A hose reel's gear motor rides on the reel's axle at one end, and a rotary water union at the other. Neither may turn with it, yet neither may be forced out of line. Design one part that serves both ends; we need four a year.

Datum: axle centre, x towards a fixed pin. The pin is 8 mm thick, at x 45, and carries a bought rubber grommet that snaps into a 12 mm hole in 2 mm material.

The gearbox face spans x −31.5 to 14.5 and y ±16, with M3 threads at x 8 and −25, y ±9, and a 10 mm boss round its shaft. The union has M3 threads at x 8, y ±9, and a hexagon 10 mm across flats that must pass through.

Peak motor torque is 2 N m. Splashes of fresh water.

Two newton metres at 45 mm make 44 N on the pin. That is light work for a flat plate, and the grommet asks for 2 mm, so it is laser-cut 5052 with no bends. Tumbling breaks its edges.

The plate is 28 mm wide and runs from x −31 to 56. A 13 mm hole clears the gearbox's boss and the union's hexagon, which is 11.5 mm over its corners. Four 3.4 mm holes fit the gearbox, and the two at x 8 also fit the union, so one part serves both.

The worst section is through those two holes: 44 N x 37 mm / 182 mm³ = 9 MPa.

The 12 mm hole at x 45 takes the grommet. Its rubber lets motor and union follow any wobble of the axle while the arm stops them from turning.

The model, in build123d:

```python
"""Torque arm."""

from build123d import *

CLEAR = {3: 3.4, 4: 4.5, 5: 5.5}
GROMMET_HOLE = 12
SHEET_T = 2
GEARBOX_SCREWS = [(x, y) for x in (8, -25) for y in (-9, 9)]
ARM_PIN = 45
ARM_FROM, ARM_TO, ARM_W, ARM_HOLE = -31, 56, 28, 13

with BuildPart() as arm:
    with BuildSketch():
        with Locations((ARM_FROM, 0)):
            RectangleRounded(ARM_TO - ARM_FROM, ARM_W, 5, align=(Align.MIN, Align.CENTER))
    extrude(amount=SHEET_T)
    Hole(ARM_HOLE / 2)
    with Locations(GEARBOX_SCREWS):
        Hole(CLEAR[3] / 2)
    with Locations((ARM_PIN, 0)):
        Hole(GROMMET_HOLE / 2)

result = arm.part
```
